- One of 32 equal sheets that are bonded into the stator core of a brushless motor.
- The core sits on an aluminium tube, 12.95 mm outside, with a flat 5.975 mm from the axis that sets its angle.
- Round it turns a 16-pole magnet ring of 36.6 mm bore, at up to 5,500 rpm.
- Twelve coils, one to a tooth, each of 17 turns in two layers. The wire is 0.5 mm over its enamel, laid at 0.52 mm pitch, on plastic 0.8 mm thick.
- Torque must be steady at low speed; peak 0.5 N·m.
- The finished core may be at most 12.5 mm long.
- 64,000 sheets a year.

Sixteen poles at 5,500 rpm reverse the field at 730 Hz, so thin sheet is needed to limit eddy currents. M270-35A at 0.35 mm gives a core of 32 x 0.35 = 11.2 mm. The yearly number repays a stamping die.

The winding sets the tooth. Nine turns in the first layer need 9 x 0.52 = 4.7 mm. From yoke at 10.4 mm to shoe at 16.8 mm, less two walls of plastic, there is 4.8 mm. The yoke is twelve-sided, so every coil starts on a flat.

Shoes 5.6 mm wide leave openings of about 3.3 mm, shared by the plastic and the winder's needle. Their faces are crowned to 7 mm radius: the air gap is 0.3 mm in the middle and about 0.65 mm at the edges, which should soften cogging. That remains to be tested.

The 13 mm bore has a flat 6 mm from the axis, which fits the tube one way round. The slots' inner corners have 0.3 mm radii; the two at the bore's flat are left sharp.

The part in FreeCAD (millimetres):

```python
"""Stator lamination."""

import math

import FreeCAD as App
import Part
from FreeCAD import Vector

TUBE_D = 13
TUBE_FLAT = 6
TEETH = 12
STATOR_D = 36
SHEET_T = 0.35
TOOTH_W, YOKE_R, SHOE_R, SHEET_FILLET = 2.5, 10.4, 16.8, 0.3
SHOE_W, CROWN_R = 5.6, 7


def stator_outline(grow=0.0):
    """Yoke, teeth and crowned pole shoes; grow widens them into the slots and is 0 for the sheet."""
    yoke_x = YOKE_R + grow
    shoe_x = SHOE_R - grow
    tooth_y = TOOTH_W / 2 + grow
    shoe_y = SHOE_W / 2 + grow
    crown_x = STATOR_D / 2 - CROWN_R + math.sqrt(CROWN_R**2 - shoe_y**2)
    radius = SHEET_FILLET - grow

    # One flank of the tooth on +x, from the crown down to the yoke
    flank = [
        Vector(crown_x, shoe_y, 0),
        Vector(shoe_x, shoe_y, 0),
        Vector(shoe_x, tooth_y, 0),
        Vector(yoke_x, tooth_y, 0),
    ]
    yoke_corner = Vector(yoke_x, yoke_x * math.tan(math.pi / TEETH), 0)

    edges = []
    for i in range(TEETH):
        # Each slot runs from one tooth to the next, followed by that tooth's crown
        tooth = App.Rotation(Vector(0, 0, 1), i * 360 / TEETH)
        next_tooth = App.Rotation(Vector(0, 0, 1), (i + 1) * 360 / TEETH)
        slot = [tooth.multVec(p) for p in flank]
        slot.append(tooth.multVec(yoke_corner))
        slot += [next_tooth.multVec(Vector(p.x, -p.y, 0)) for p in reversed(flank)]

        start = slot[0]
        for before, corner, after in zip(slot, slot[1:], slot[2:]):
            if corner.Length < shoe_x + 0.1:
                u = (before - corner).normalize()
                v = (after - corner).normalize()
                half = u.getAngle(v) / 2
                a = corner + u * (radius / math.tan(half))
                b = corner + v * (radius / math.tan(half))
                mid = corner + (u + v).normalize() * (radius / math.sin(half) - radius)
                edges.append(Part.LineSegment(start, a).toShape())
                edges.append(Part.Arc(a, mid, b).toShape())
                start = b
            else:
                edges.append(Part.LineSegment(start, corner).toShape())
                start = corner
        edges.append(Part.LineSegment(start, slot[-1]).toShape())

        crown_top = next_tooth.multVec(Vector(STATOR_D / 2, 0, 0))
        edges.append(Part.Arc(slot[-1], crown_top, next_tooth.multVec(flank[0])).toShape())
    return Part.Face(Part.Wire(edges))


flat_x = math.sqrt((TUBE_D / 2) ** 2 - TUBE_FLAT**2)
flat_start = Vector(flat_x, TUBE_FLAT, 0)
flat_end = Vector(-flat_x, TUBE_FLAT, 0)
bore = Part.Face(Part.Wire([
    Part.LineSegment(flat_start, flat_end).toShape(),
    Part.Arc(flat_end, Vector(0, -TUBE_D / 2, 0), flat_start).toShape(),
]))

thickness = Vector(0, 0, SHEET_T)
sheet = stator_outline().extrude(thickness).cut(bore.extrude(thickness))

result = sheet
Part.show(result)
```
